Two opposed racks turn this shaft by 90° in an air actuator; it drives a valve below and a position sensor above. Heights are from the racks' centre plane.

- Racks: module 1.5, 20°, 36 mm wide, pitch lines 16.5 mm either side of the axis. Each pushes with up to 2.8 kN, making 93 N m.
- Housing: 38 mm bore at the bottom face (-55), 20 mm bore from 42 to the top face (53). The shaft goes in from below.
- Each bore takes a 2 mm O-ring and a split plastic bearing 1.5 mm thick and 5 mm wide.
- A stop plate, 8 mm thick, with a 21 mm square hole (corners R4.5), sits at 27.
- Valve: 17 mm square, 18.5 mm long, entering from below, either parallel to the pipe or diagonal.
- Top: 20 mm above the housing, with a 4 x 4 mm slot and an M6 thread. A plastic position cap pushes onto two flats there, 16 mm apart. A circlip over 2 mm of washers holds the shaft.
- 3,000 a year.

Tooth load and a double-square socket in one shaft suit C45: turned, hobbed, milled (square, flats and slot), broached and nickel plated.

The pitch radius fixes 22 teeth, 36 mm over their tips, which pass the 38 mm bore. They run from -18 to 27, covering the racks. Tooth bending is about 2,826 / (36 x 1.5 x 0.33) = 159 MPa.

The lower journal is 37.4 mm across, large enough to hold the whole 19 mm deep socket with over 5 mm of steel outside its corners, even at the seal groove. Above it the shaft narrows to 26 mm, which gives the hob room to run out. The stop plate's square stands directly on the teeth.

Both bearings stand about 0.2 mm proud of the steel, so the steel never rubs on the housing. Both journals are turned in one chucking to keep them in line. The top 12 mm has flats 16 mm apart, besides the slot and thread.

CAD program (CadQuery, mm):

```python
"""Pinion."""

from math import acos, cos, degrees, pi, radians, sin, tan
import cadquery as cq

PITCH = {6: 1}
CORE = {d: round((d - p) * 20) / 20 for d, p in PITCH.items()}  # tap drills
HOUSING_TOP = 53
HOUSING_BOTTOM = 55
LOWER_BORE = 38
UPPER_BORE = 20
SPOT_Z = 42
MODULE = 1.5
TEETH = 22
BACKLASH = 0.1
PINION_FOOT, PINION_TOP, TEETH_Z, NECK_Z = 0.5 - HOUSING_BOTTOM, HOUSING_TOP + 20, (-18, 27), -35
LOWER_D, UPPER_D, PINION_NECK = LOWER_BORE - 0.6, UPPER_BORE - 0.2, 26
UPPER_WAIST = (UPPER_BORE - 0.6, SPOT_Z, HOUSING_TOP - SPOT_Z)  # both bearings stand 0.2 proud of the steel
LOWER_GROOVES = [(34.8, -52.5, 2.7), (34.85, -47.6, 5.2)]  # O-ring, bearing
UPPER_GROOVES = [(16.8, 49.2, 2.7), (16.85, 42.9, 5.2), (19, HOUSING_TOP + 2, 1.3)]  # O-ring, bearing, circlip
SOCKET, SOCKET_DEPTH, SOCKET_PILOT = 17.05, 19, (18, 22)  # ISO 5211 double square 17
PINION_FLATS, SLOT, PINION_THREAD = (16, 12), 4, 12  # VDI/VDE 3845: slot 4 x 4, M6
CAM_T = 8
CAM_SQUARE = 21
CAM_CORNER = 4.5


def level(z):
    return cq.Workplane("XY", origin=(0, 0, z))


def polar(r, angle):
    return r * cos(radians(angle)), r * sin(radians(angle))


def drill_depth(d, thread):
    return round(thread + 1.5 * PITCH[d] + 0.05, 1)


def gear(plane, module, teeth, backlash, tip=1.0, root=1.25, turn=0.0):
    """Involute outline, 20 degrees, with a tooth on +x before the turn."""
    r = module * teeth / 2
    base, top, foot = r * cos(radians(20)), r + tip * module, r - root * module

    def involute(at):
        return degrees(tan(acos(base / at)) - acos(base / at))

    def half(at):
        return degrees((pi * module - 2 * backlash) / 4 / r) + involute(r) - involute(at)

    start = max(base, foot)
    radii = [start + (top - start) * k / 4 for k in range(5)]
    pitch = 360 / teeth
    wire = plane.moveTo(*polar(foot, turn - half(start)))
    for k in range(teeth):
        mid = turn + k * pitch
        if foot < start:
            wire = wire.lineTo(*polar(start, mid - half(start)))
        wire = (
            wire.spline([polar(at, mid - half(at)) for at in radii[1:]], includeCurrent=True)
            .threePointArc(polar(top, mid), polar(top, mid + half(top)))
            .spline([polar(at, mid + half(at)) for at in radii[-2::-1]], includeCurrent=True)
        )
        if foot < start:
            wire = wire.lineTo(*polar(foot, mid + half(start)))
        wire = wire.threePointArc(polar(foot, mid + pitch / 2), polar(foot, mid + pitch - half(start)))
    return wire.close()


def socket_outline():
    return [polar(SOCKET / 2 / cos(radians(22.5 if k % 2 else 45)), 22.5 * k) for k in range(16)]


lower, upper, neck = LOWER_D / 2, UPPER_D / 2, PINION_NECK / 2
part = (
    cq.Workplane("XZ")
    .polyline([
        (0, PINION_FOOT), (lower - 0.5, PINION_FOOT), (lower, PINION_FOOT + 0.5), (lower, NECK_Z),
        (neck, NECK_Z), (neck, TEETH_Z[1]), (upper, TEETH_Z[1]),
        (upper, PINION_TOP - 1), (upper - 1, PINION_TOP), (0, PINION_TOP),
    ])
    .close()
    .revolve(360, (0, 0, 0), (0, 1, 0))
)
for root, start, width in [*LOWER_GROOVES, UPPER_WAIST, *UPPER_GROOVES]:
    part = part.cut(level(start).circle(LOWER_BORE).circle(root / 2).extrude(width))

part = part.union(gear(level(TEETH_Z[0]), MODULE, TEETH, BACKLASH, turn=90).extrude(TEETH_Z[1] - TEETH_Z[0]))
part = part.union(
    level(TEETH_Z[1]).rect(CAM_SQUARE - 0.06, CAM_SQUARE - 0.06).extrude(CAM_T).edges("|Z").fillet(CAM_CORNER)
)

part = part.cut(level(PINION_FOOT).polyline(socket_outline()).close().extrude(SOCKET_DEPTH))
part = part.cut(level(PINION_FOOT).circle(SOCKET_PILOT[0] / 2).extrude(SOCKET_PILOT[1]))

across, length = PINION_FLATS
part = part.cut(
    level(PINION_TOP - length)
    .pushPoints([(0, across / 2 + 10), (0, -across / 2 - 10)])
    .rect(40, 20)
    .extrude(length)
)
part = part.cut(level(PINION_TOP).circle(6 / 2).extrude(-PINION_THREAD))
part = part.cut(level(PINION_TOP).circle(CORE[6] / 2).extrude(-drill_depth(6, PINION_THREAD)))
part = part.cut(level(PINION_TOP).rect(UPPER_BORE, SLOT).extrude(-SLOT))

result = part
```
